At each end of a magnet rotor, a glass-fibre bandage runs out over a metal rim, and its cut edge needs trapping and protecting. That is this ring's job. It is bonded on.

Measure from the end of the magnets outward. The rim is 70.6 mm across from 3 to 9.5 and ends at 10. The bandage on it is 0.3 thick and stops at 9.5. Over the magnets the bandage is 73.0 across. The stator's bore is 74, and the rotor is pushed through it at assembly with the magnets pulling sideways, so the ring should touch before the bandage does and guide the rotor in. You have room out to 14.

The rotor turns at 3000 rpm and gets to about 130 °C. Stray field is strong here and must not find a path through the ring. Two per motor, 4,000 a year.

Stray field rules out ordinary steel, and a thin wall that may scrape a stator wants something harder than aluminium. Stainless 304 is both non-magnetic and tough. The ring is turned from thick-walled tube and parted off.

The diameters leave little choice. At 73.2 outside it stands 0.1 a side proud of the bandage and still passes the stator's bore with 0.4 a side. The bore is 71.26, which leaves 0.03 a side for adhesive over the 71.2 bandage. Between them is a wall of just under 1 mm. Spinning stresses it by only about 1 MPa.

The ring is 8 long. Its sleeve covers the bandage over the whole straight part of the rim, and a lip 1 thick closes over the rim's end, so the cut edge is shut in. Outside, the lip end tapers from 72.2 to 73.2 over 1.5 mm and leads the rotor into the bore.

The part in FreeCAD (millimetres):

```python
"""Bandage ring. Its lip lies at z = 0; it stands proud of the bandage and leads it into the stator."""

import FreeCAD as App
import Part
from FreeCAD import Vector

LEAD_IN = 0.5
RESIN_FILM = 0.03
BANDAGE = 0.3
PLATE_RIM_D = 70.6
ROTOR_RING_D, ROTOR_RING_LENGTH, ROTOR_RING_LIP, ROTOR_RING_BORE = 73.2, 8, 1, 67


def half_section(corners):
    """A closed outline of (diameter, z) corners, to be revolved about z."""
    points = [Vector(d / 2, 0, z) for d, z in corners]
    return Part.Face(Part.makePolygon(points + points[:1]))


RING_OUTSIDE = [(ROTOR_RING_D - 2 * LEAD_IN, 0), (ROTOR_RING_D, 3 * LEAD_IN), (ROTOR_RING_D, ROTOR_RING_LENGTH)]
RING_SEAT_D = PLATE_RIM_D + 2 * (BANDAGE + RESIN_FILM)

ring = half_section([
    *RING_OUTSIDE,
    (RING_SEAT_D, ROTOR_RING_LENGTH),
    (RING_SEAT_D, ROTOR_RING_LIP),
    (ROTOR_RING_BORE, ROTOR_RING_LIP),
    (ROTOR_RING_BORE, 0),
]).revolve(Vector(0, 0, 0), Vector(0, 0, 1), 360)

result = ring
Part.show(result)
```
